Job: hold a 120 x 120 x 30 mm fan upright between two fin towers, and shut the gap above it so that no air slips over. The fan, about 0.2 kg, hangs from this part alone, through 25 g shocks.

Datum: cooler's centre, z from the processor's lid, x along the air.
- Tower tops at z = 139.7, from x = ±17.5 out to ±60; beyond y = ±47.5 they start at ±20.
- Pipe ends, 6 mm, reach z = 145 at (±45, ±9), (±39, ±20.5), (±39, ±32), (±39, ±43.5).
- Threaded M5 bushes at (±33, 0), flush with the tower tops, mouths 8.4 wide. Their screws have a 3.8 waist and mustn't get lost.
- Fan screws, 4.8 mm, 105 apart and 7.5 below the fan's top edge.
- Drivers, 11 across, pass at (±53.5, ±26).
- An air duct needs two M3 threads at (0, ±50.5).

Ceiling at z = 160. 20,000 a year.

One sheet can do all of this, so I stamp it from 1 mm DC01 steel in a progressive die and plate it with nickel. A hat bridges the fan with its top at z = 144.7. On each side a wing steps down onto the tower, and four tabs hang beside the fan, 30.3 apart for its 30 mm.

The tabs have 5.2 holes at the 105 pitch. They bend down where the wings step out, so slots with round ends part the two bends. In a shock the sheet beside these slots works hardest and may take a slight set; that needs a test.

The wings have 6.7 holes for the pipes and notches for the drivers. At each M5 screw a tapped collar, 1.2 deep, reaches into the bush's mouth. Once the screw's thread has passed through, the screw hangs on its waist and can't fall out. Two 4.2 holes in the hat take clinched M3 standoffs.

The part in CadQuery (millimetres):

```python
"""Top cover. A hat over the fan; on each side a wing steps down onto the tower, and two tabs hang beside the fan."""

import math

import cadquery as cq

PIPES = [(45, 9, 22, 143.5, 1), (39, 20.5, 23, 143.5, -1), (39, 32, 25, 145, 1), (39, 43.5, 27.5, 142.5, -1)]
FIN_T, FIN_PITCH, FIN_Z = 0.3, 1.6, 37
LOWER_FINS = 6
MAIN_FINS = 53
UPPER_FINS = 6
MAIN_Z = FIN_Z + LOWER_FINS * FIN_PITCH
UPPER_Z = MAIN_Z + MAIN_FINS * FIN_PITCH
TOWER_TOP = UPPER_Z + (UPPER_FINS - 1) * FIN_PITCH + FIN_T
OUT_X = 60
SIDE_Y = 60
RECESS_X = 57.5
BAY_X = 47.5
NOSE = [(RECESS_X, 7.5, 2), (OUT_X, 13.5, 2), (OUT_X, 19.5, 0.5), (BAY_X, 17, 4)]
SHOULDER = [(BAY_X, 34, 3), (OUT_X, 38.5, 1), (OUT_X, 47, 0.5), (RECESS_X, 48.5, 0.5), (OUT_X, 53, 1),
            (OUT_X, SIDE_Y, 0.5), (46.5, SIDE_Y, 0.5), (48.5, 55.5, 0.6), (41.5, SIDE_Y, 3), (36, SIDE_Y, 3)]
ANCHOR_X = 33
ANCHOR_THREAD = 5
SHEET_T, SHEET_R = 1, 1
STEP_H = 4  # one thickness of flat between the two bends
HAT_TOP = TOWER_TOP + SHEET_T + STEP_H
WING_Y, WING_FLARE_X, TAB_Y, TAB_R, RELIEF_L = 47.5, 24.5, 48.5, 4.5, 1
PIPE_HOLE, TAB_HOLE = 6.7, 5.2
FAN_PLAY, COLLAR_H = 0.3, 1.2
STANDOFF_Y = 50.5
STANDOFF_D = 4.2
FAN_W = 120
FAN_T = 30
FAN_PITCH = 105
FAN_Z = HAT_TOP - SHEET_T - SHEET_R - FAN_W / 2
HAT_X = (FAN_T + FAN_PLAY) / 2


def both_sides(corners):
    """A whole outline from its half at +y."""
    return [(x, -y, r) for x, y, r in reversed(corners)] + corners


def pipe_holes(pipes):
    return [(x, side * y) for x, y, *_ in pipes for side in (1, -1)]


def rounded(plane, corners):
    """The closed outline through corners (x, y) or (x, y, radius) on a plane."""
    points = [cq.Vector(c[0], c[1]) for c in corners]
    outline = cq.Workplane(plane)
    for i, corner in enumerate(corners):
        point = points[i]
        radius = corner[2] if len(corner) > 2 else 0
        back = (points[i - 1] - point).normalized()
        ahead = (points[(i + 1) % len(points)] - point).normalized()
        half = back.getAngle(ahead) / 2
        setback = radius / math.tan(half)
        start = point + back * setback
        outline = outline.lineTo(start.x, start.y) if i else outline.moveTo(start.x, start.y)
        if radius:
            middle = point + (back + ahead).normalized() * (radius / math.sin(half) - radius)
            end = point + ahead * setback
            outline = outline.threePointArc((middle.x, middle.y), (end.x, end.y))
    return outline.close()


WING = both_sides(NOSE + SHOULDER + [(WING_FLARE_X, WING_Y, 3)])
TAB_Z = FAN_Z + FAN_PITCH / 2
TAB = [(TAB_Y, TAB_Z - TAB_R, TAB_R), (SIDE_Y, TAB_Z - TAB_R, TAB_R)]

inner, outer, under, big = HAT_X, HAT_X + SHEET_T, HAT_TOP - SHEET_T, SHEET_R + SHEET_T
crown = [(inner, under, SHEET_R), (0, under), (0, HAT_TOP), (outer, HAT_TOP, big)]
stepped = crown + [(outer, TOWER_TOP + SHEET_T, SHEET_R), (OUT_X, TOWER_TOP + SHEET_T), (OUT_X, TOWER_TOP), (inner, TOWER_TOP, big)]

cover = (
    rounded("XZ", stepped)
    .extrude(SIDE_Y, both=True)
    .intersect(rounded("XY", WING + [(0, WING_Y), (0, -WING_Y)]).extrude(HAT_TOP))
)

tab = (
    rounded("XZ", crown + [(outer, 0), (inner, 0)])
    .extrude(SIDE_Y, both=True)
    .intersect(rounded("YZ", TAB + [(SIDE_Y, HAT_TOP), (TAB_Y, HAT_TOP)]).extrude(outer))
    .cut(cq.Workplane("YZ").center(FAN_PITCH / 2, TAB_Z).circle(TAB_HOLE / 2).extrude(2 * outer))
    # the hat runs on between the reliefs
    .union(cq.Workplane("XY", origin=(0, 0, under)).box(inner - SHEET_R, SIDE_Y, SHEET_T, centered=False))
)
cover = cover.union(tab).union(tab.mirror("XZ"))

# round ends of the reliefs
reliefs = (
    cq.Workplane("XY", origin=(0, 0, HAT_TOP))
    .pushPoints([(inner - SHEET_R, side * (WING_Y + TAB_Y) / 2) for side in (1, -1)])
    .slot2D(2 * RELIEF_L, TAB_Y - WING_Y)
    .extrude(-SHEET_T)
)
cover = cover.cut(reliefs)
cover = cover.cut(cq.Workplane("XY").pushPoints(pipe_holes(PIPES)).circle(PIPE_HOLE / 2).extrude(HAT_TOP))

# a tapped collar
collar = (
    cq.Workplane("XY", origin=(ANCHOR_X, 0, TOWER_TOP))
    .circle((ANCHOR_THREAD + SHEET_T) / 2)
    .extrude(-COLLAR_H)
)
cover = cover.union(collar).cut(cq.Workplane("XY").center(ANCHOR_X, 0).circle(ANCHOR_THREAD / 2).extrude(HAT_TOP))

cover = cover.mirror("YZ", union=True)
standoffs = (
    cq.Workplane("XY")
    .pushPoints([(0, STANDOFF_Y), (0, -STANDOFF_Y)])
    .circle(STANDOFF_D / 2)
    .extrude(HAT_TOP)
)

result = cover.cut(standoffs)
```
